The body of a 25 g indoor camera quadcopter. Datum: the floor under its middle, nose to -y, millimetres.
- Four motors, 6 x 15, upright at (±23, ±23), lower ends at z 2.8. Each gives 0.12 N thrust and 1.2 N mm. Their leads leave at the bottom with plugs 4.25 x 3.2 attached.
- 31 mm propellers turn at z 19.1 to 23.8 and need shielding from the side. Front right and rear left turn clockwise.
- A board 26.6 square comes down from above on four grommets (bore 2.4, height 3.2, underside z 19.3), on a 25.5 square turned 45 degrees. Tapping screws, 1.2 x 4, enter from above. The front one and the two at the sides also hold a camera mount, whose 1.0 mm ears lie on the posts at z 22.5.
- Four motor sockets hang under the board at (±11.3, ±3.3). With the plugs in, they reach down to z 14.8.
- A stick cell, 11.3 x 5.9 to 12 x 6.5, slides in from the rear below z 15.5, without tools.
- A canopy hooks on 1.3 mm pins, tips at x ±23.7, z 18.5.
- Falls of 1 m onto carpet, sometimes on one corner.
- 30,000 a year.

Motors, board and cell all need holding at little mass, so everything is one polypropylene injection moulding with 0.7 mm walls. It is tough and light. At this volume a two-plate mould without slides pays, so the lead windows close on 3 degree slopes.

Each propeller turns in a ring of 32 mm bore with a flared lip. Three struts, 0.8 mm thick and leaning with the swirl, carry a motor sleeve that ends in a domed foot. Ribs at 5.92 mm grip the can, and a peg at z 2.8 stops it. The window is 3.3 mm wide at its top and wider below, so the plug passes.

The board posts are 2.4 mm thick with 1.0 mm pilot holes, and flanges carry the grommets. The cage is 12.1 x 6.6 mm inside with a flared rear mouth. Its tongue stands 5.6 mm below the upper bars, so even a 5.9 mm cell is pressed. Each cheek also has a small peg.

CAD program (CadQuery, mm):

```python
"""Frame."""

from math import atan2, degrees, hypot, radians, sqrt, tan
import cadquery as cq

ARM = 23
ROTORS = {
    "front right": (-ARM, -ARM, -1, 58),
    "front left": (ARM, -ARM, 1, 15),
    "rear left": (ARM, ARM, -1, 10),
    "rear right": (-ARM, ARM, 1, 57),
}
CENTRES = [(x, y) for x, y, *_ in ROTORS.values()]
WALL = 0.7  # the thinnest that PP fills
DRAFT = 0.6
LEAN = tan(radians(DRAFT))
SHUT_LEAN = tan(radians(3))  # edges of the windows and the cheeks' rear edges, where the mould's halves shut on each other
DUCT_R, LIP_R, DUCT_Z, FLARE_Z, FLARE_R = 16, 18.5, 15.5, 20.8, 3.3
RIM_Z = 23.6  # parting line round the lips
WEB_Z = 18.5  # top of the webs between the ducts
GUSSET_R = (19.05, 18.8)  # the webs rise to the lips: at their top, at the rim
SLEEVE_R, SLEEVE_TOP = 3.03, 18.3
FOOT_T, PEG_D, WINDOW_W, WINDOW_Z = 1.3, 1.4, 3.3, 9.5  # the windows widen downward from WINDOW_W
RIB_R, RIB_W, FOOT_RIB_TOP, RIB_RAMP = 2.96, 0.45, 7, 1.1  # seat for a 6 mm motor
STRUTS, STRUT_T, STRUT_LEAN, STRUT_H = 3, 0.8, 1.0, 2.1
POST_SQUARE = 25.5  # whoop board pattern, turned 45 degrees
POST_R = POST_SQUARE / sqrt(2)
POSTS = [(POST_R, 0), (0, -POST_R), (-POST_R, 0), (0, POST_R)]  # the first three carry the mount
POST_D, STEM_D, PILOT_D, PILOT_DEPTH = 2.4, 2.6, 1.0, 6.1
FLANGE_T, FLANGE_R, SIDE_FLANGE_R = 0.8, 2.5, 3.3
CANOPY_PEG_D, CANOPY_PEG_X = 1.3, 23.7
CELL_W = 11.5
CELL_H = 6
CAGE_FRONT, CHEEK_Y, STRAP_Y, STRAP_W, STRAP_T, BAR_W, BRACE_END = -7, -5, 3.8, 6.4, 1, 2.2, (8.2, 16.5)
CELL_PLAY, MOUTH, MOUTH_L = 0.6, 1, 1.8  # room round the cell; the rear end flares by MOUTH, as a lead-in
SPRING_L, SPRING_ROOT_W, SPRING_TIP_W, SPRING_NOSE, CELL_GRIP = 5, 9, 4, 0.9, 0.4  # the tongue, and how far the cell bends it
CAGE_PEG_D, CAGE_PEG_X, CAGE_PEG_Z = 1.4, 10, 16.4
STRAP_Z = DUCT_Z - CELL_H - CELL_PLAY
CAGE_X = (CELL_W + CELL_PLAY) / 2
STRAP_FRONT, CAGE_REAR = STRAP_Y - STRAP_W / 2, STRAP_Y + STRAP_W / 2
BAR_Y = CAGE_REAR + 0.4
CHEEK_REAR, CHEEK_LOW = CAGE_REAR + 0.15, STRAP_Z - MOUTH - 2 * STRAP_T
CAGE_CHEEK = [(CHEEK_Y, DUCT_Z), (STRAP_FRONT, STRAP_Z), (STRAP_FRONT, CHEEK_LOW), (CHEEK_REAR - SHUT_LEAN * (DUCT_Z - CHEEK_LOW), CHEEK_LOW), (CHEEK_REAR, DUCT_Z)]
CREST_Y, CREST_Z = STRAP_FRONT - SPRING_L, DUCT_Z - CELL_H + CELL_GRIP
SPRING_TOP = [(STRAP_FRONT + 1, STRAP_Z), (STRAP_FRONT, STRAP_Z), (CREST_Y + SPRING_NOSE / 2, CREST_Z), (CREST_Y - SPRING_NOSE / 2, CREST_Z), (CREST_Y - SPRING_NOSE, CREST_Z - 0.2)]
MOTOR_Z = 2.8
GROMMET_H = 3.2
GROMMET_Z = WEB_Z + FLANGE_T
POST_TOP = GROMMET_Z + GROMMET_H


def rounded(corners, selector, r):
    """A polygon with the selected corners rounded."""
    return cq.Sketch().polygon(corners + corners[:1]).vertices(selector).fillet(r)


def both_sides(half):
    return half + [(-x, y) for x, y in reversed(half)]


def across(corners, half_width):
    """A prism along x, from its section in y and z."""
    return cq.Workplane("YZ", origin=(-half_width, 0, 0)).polyline(corners).close().extrude(2 * half_width)


def turned(part, angle):
    return part.rotate((0, 0, 0), (0, 0, 1), angle)


def inward(x, y):
    """Angle from a rotor to the middle of the craft."""
    return degrees(atan2(-y, -x))


def duct_section(inset, reach):
    """Points of the duct's wall, inset from the bore: its foot, the start of the flare, and the flare out to reach."""
    centre, r = DUCT_R + 0.1 + FLARE_R, FLARE_R - inset
    return [(DUCT_R + inset, DUCT_Z), (centre - r, FLARE_Z), (reach, FLARE_Z + sqrt(r**2 - (centre - reach) ** 2))], r


def duct_room():
    """All that lies inside the middle of a duct's wall."""
    (foot, knee, rim), r = duct_section(WALL / 2, LIP_R - 0.2)
    return (
        cq.Workplane("XZ")
        .moveTo(*knee)
        .radiusArc(rim, r)
        .lineTo(rim[0], RIM_Z + 2)
        .lineTo(0, RIM_Z + 2)
        .lineTo(0, DUCT_Z)
        .lineTo(*foot)
        .close()
        .revolve()
    )


def board_well():
    """The room between the ducts, above the webs."""
    well = cq.Workplane(origin=(0, 0, WEB_Z)).box(2 * ARM + 4, 2 * ARM + 4, RIM_Z - WEB_Z, centered=(True, True, False))
    for x, y in CENTRES:
        well = well.cut(cq.Workplane(obj=cq.Solid.makeCone(*GUSSET_R, RIM_Z - WEB_Z, (x, y, WEB_Z))))
    return well


def web(a, b):
    """An upright web from a to b."""
    plane = cq.Plane(origin=(*a, 0), xDir=(a[1] - b[1], b[0] - a[0], 0), normal=(b[0] - a[0], b[1] - a[1], 0))
    section = both_sides([(WALL / 2, DUCT_Z), (WALL / 2 + LEAN * (RIM_Z - DUCT_Z), RIM_Z)])
    return cq.Workplane(plane).polyline(section).close().extrude(hypot(b[0] - a[0], b[1] - a[1]))


def bore_r(z):
    return SLEEVE_R + LEAN * (z - MOTOR_Z)


def sleeve_r(z):
    return bore_r(z) + WALL


def sleeve_rib(crest):
    """A rib in the sleeve's bore, from the points of its crest; its flanks have draft."""
    (_, z0), (_, z1), root = crest[0], crest[-1], SLEEVE_R + 0.4
    flanks = both_sides([(RIB_W / 2 + LEAN * (z1 - z0), z0), (RIB_W / 2, z1)])
    return (
        cq.Workplane("XZ", origin=(0, RIB_W, 0))
        .polyline([*crest, (root, z1), (root, z0)])
        .close()
        .extrude(2 * RIB_W)
        .intersect(cq.Workplane("YZ").polyline(flanks).close().extrude(root + 1))
    )


def sleeve_windows(x, y):
    """Two windows for the leads, one toward the middle of the craft; the floor stays between them."""
    section = rounded(both_sides([(WINDOW_W / 2 + SHUT_LEAN * (WINDOW_Z + 1), -1), (WINDOW_W / 2, WINDOW_Z)]), ">Y", 0.8)
    floor = cq.Solid.makeCone(RIB_R - SHUT_LEAN * (WINDOW_Z + 3), RIB_R, WINDOW_Z + 3, (0, 0, -2))
    window = cq.Workplane("YZ", origin=(-5, 0, 0)).placeSketch(section).extrude(5).cut(cq.Workplane(obj=floor))
    return [turned(window, inward(x, y) + turn) for turn in (0, 180)]


def duct(x, y, sense):
    """A duct with its struts and motor sleeve, about its own axis."""
    (bore_foot, bore_knee, bore_rim), bore_flare = duct_section(0, LIP_R)
    foot_rib = sleeve_rib([(RIB_R - 0.02, FOOT_T + 0.4), (RIB_R + 0.02, FOOT_RIB_TOP - 1.5), (bore_r(FOOT_RIB_TOP) + 0.05, FOOT_RIB_TOP)])
    top_rib = sleeve_rib([(RIB_R, WINDOW_Z - 1), (RIB_R, SLEEVE_TOP - RIB_RAMP), (bore_r(SLEEVE_TOP), SLEEVE_TOP)])
    (foot, knee, rim), r = duct_section(WALL, LIP_R)
    # sleeve on a domed foot, with the peg that the motor stands on
    part = (
        cq.Workplane("XZ")
        .moveTo(sleeve_r(MOTOR_Z), MOTOR_Z)
        .radiusArc((1.4, 0), 2.9)
        .lineTo(0, 0)
        .lineTo(0, MOTOR_Z)
        .lineTo(PEG_D / 2, MOTOR_Z)
        .lineTo(PEG_D / 2 + 0.1, FOOT_T)
        .lineTo(SLEEVE_R - 0.9, FOOT_T)
        .lineTo(bore_r(FOOT_T + 0.5), FOOT_T + 0.5)
        .lineTo(bore_r(SLEEVE_TOP - 0.3), SLEEVE_TOP - 0.3)
        .lineTo(bore_r(SLEEVE_TOP) + 0.12, SLEEVE_TOP)
        .lineTo(sleeve_r(SLEEVE_TOP), SLEEVE_TOP)
        .lineTo(sleeve_r(DUCT_Z) + 0.06, DUCT_Z)
        .close()
        .revolve()
    )
    # ribs in the drafted bore hold the can by friction, at its foot and, straight, over the windows; these stand in close pairs, so that the sleeve
    # gives by going oval and a thumb presses the motor in, and they end in a 12 degree lead-in
    for rib, spread in ((foot_rib, 55), (top_rib, 20)):
        for turn in (spread, 180 - spread, 180 + spread, -spread):
            part = part.union(turned(rib, inward(x, y) + turn))
    for window in sleeve_windows(x, y):
        part = part.cut(window)
    # ring with a bell mouth
    ring = (
        cq.Workplane("XZ")
        .moveTo(*bore_knee)
        .radiusArc(bore_rim, bore_flare)
        .lineTo(*rim)
        .radiusArc(knee, -r)
        .lineTo(*foot)
        .lineTo(*bore_foot)
        .close()
        .revolve()
    )
    part = part.union(ring)
    # struts lean with the swirl under the propeller
    low, high = sense * STRUT_LEAN / 2, -sense * STRUT_LEAN / 2
    vane = [(low - STRUT_T / 2, DUCT_Z), (low + STRUT_T / 2, DUCT_Z), (high + STRUT_T / 2, DUCT_Z + STRUT_H), (high - STRUT_T / 2, DUCT_Z + STRUT_H)]
    strut = cq.Workplane("YZ", origin=(SLEEVE_R + WALL / 2, 0, 0)).polyline(vane).close().extrude(DUCT_R - SLEEVE_R)
    # one strut of each duct points straight out to the side
    for k in range(STRUTS):
        part = part.union(turned(strut, (0 if x > 0 else 180) + k * 360 / STRUTS))
    return part


def cage_room(grow):
    """The room for the cell, with that share of its walls; it flares at the rear."""
    x, z, spread, past = CAGE_X + grow * WALL, STRAP_Z - grow * STRAP_T, LEAN * (WEB_Z + 1 - STRAP_Z), 0.5
    stations = ((CAGE_FRONT - 1, 0), (CAGE_REAR - MOUTH_L, 0), (CAGE_REAR + past, MOUTH * (1 + past / MOUTH_L)))
    sections = [
        rounded(both_sides([(x + flare, z - flare), (x + flare + spread, WEB_Z + 1)]), "<Y", 0.5 + grow * WALL).moved(cq.Location((0, 0, -y)))
        for y, flare in stations
    ]
    return cq.Workplane("XZ").placeSketch(*sections).loft(ruled=True)


def cell_spring():
    """A tongue on the strap's front edge, at its free height: it presses the cell up against the bars."""
    tongue = across(SPRING_TOP + [(y, z - STRAP_T) for y, z in reversed(SPRING_TOP)], SPRING_ROOT_W / 2)
    plan = [(SPRING_TIP_W / 2, CREST_Y - SPRING_NOSE), (SPRING_ROOT_W / 2, STRAP_FRONT), (SPRING_ROOT_W / 2, STRAP_FRONT + 1)]
    return tongue.intersect(cq.Workplane("XY").placeSketch(rounded(both_sides(plan), "<Y", 1)).extrude(DUCT_Z))


def cell_cage():
    wall_x = CAGE_X + WALL / 2
    # a U section with a flared mouth, cut back to a strap between two cheeks
    side = CAGE_CHEEK + [(CAGE_REAR + 0.25, WEB_Z), (CAGE_FRONT - 0.6, WEB_Z), (CAGE_FRONT - 0.5, DUCT_Z)]
    cage = cage_room(1).cut(cage_room(0)).intersect(across(side, CAGE_PEG_X)).union(cell_spring())
    # bars over the cell, before and behind the strap; the rear one has a lead-in
    front_bar = [(CAGE_FRONT - 0.4, DUCT_Z), (CAGE_FRONT + 0.4, DUCT_Z), (CAGE_FRONT + 0.45, WEB_Z), (CAGE_FRONT - 0.45, WEB_Z)]
    cage = cage.union(across(front_bar, wall_x))
    bar = [(0, 0), (BAR_W - 0.9, 0), (BAR_W, 0.5), (BAR_W, 1), (0, 1)]
    cage = cage.union(across([(BAR_Y + y, DUCT_Z + z) for y, z in bar], wall_x + MOUTH + 0.1))
    # a peg on each cheek, between the motor sockets
    for s in (-1, 1):
        peg = cq.Workplane("YZ", origin=(s * wall_x, 0, CAGE_PEG_Z)).circle(CAGE_PEG_D / 2).extrude(s * (CAGE_PEG_X - wall_x))
        cage = cage.union(peg)
    return cage


wall_x, cage = CAGE_X + WALL / 2, cell_cage()
webs = [((-8, s * POST_R), (8, s * POST_R)) for s in (-1, 1)] + [((s * POST_R, -8), (s * POST_R, 8)) for s in (-1, 1)]
webs += [((s * x, y), (s * (x + 5.6), y + t * 5.6)) for s in (-1, 1) for x, y, t in ((wall_x, CAGE_FRONT, -1), (wall_x + MOUTH, CAGE_REAR, 1))]
webs += [((s * (wall_x + MOUTH), CAGE_REAR), (s * BRACE_END[0], BRACE_END[1])) for s in (-1, 1)]
ribs = web(*webs[0])
for a, b in webs[1:]:
    ribs = ribs.union(web(a, b))
ribs = ribs.cut(board_well())
room = duct_room()
for x, y in CENTRES:
    ribs = ribs.cut(room.translate((x, y, 0)))

frame = cage.union(ribs)
for x, y, sense, _ in ROTORS.values():
    frame = frame.union(duct(x, y, sense).translate((x, y, 0)))

# board posts: stem, flange and pin
for x, y in POSTS:
    flange_r = SIDE_FLANGE_R if x else FLANGE_R
    post = (
        cq.Workplane("XZ")
        .polyline([
            (0, DUCT_Z), (STEM_D / 2 - 0.1, DUCT_Z), (STEM_D / 2, WEB_Z),
            (flange_r, WEB_Z), (flange_r, GROMMET_Z),
            (POST_D / 2 + 0.04, GROMMET_Z), (POST_D / 2, POST_TOP), (0, POST_TOP),
        ])
        .close()
        .revolve()
    )
    frame = frame.union(post.translate((x, y, 0)))
for x, y in POSTS:
    pilot = cq.Solid.makeCone(PILOT_D / 2 - LEAN * PILOT_DEPTH, PILOT_D / 2, PILOT_DEPTH, (x, y, POST_TOP - PILOT_DEPTH))
    lead_in = cq.Solid.makeCone(PILOT_D / 2 - 0.05, PILOT_D / 2 + 0.15, 0.35, (x, y, POST_TOP - 0.35))
    frame = frame.cut(cq.Workplane(obj=pilot)).cut(cq.Workplane(obj=lead_in))

# pegs for the canopy, which is left off
for s in (-1, 1):
    peg = cq.Workplane("YZ", origin=(s * (POST_R + 1), 0, WEB_Z)).circle(CANOPY_PEG_D / 2).extrude(s * (CANOPY_PEG_X - POST_R - 1))
    frame = frame.union(peg)

result = frame
```
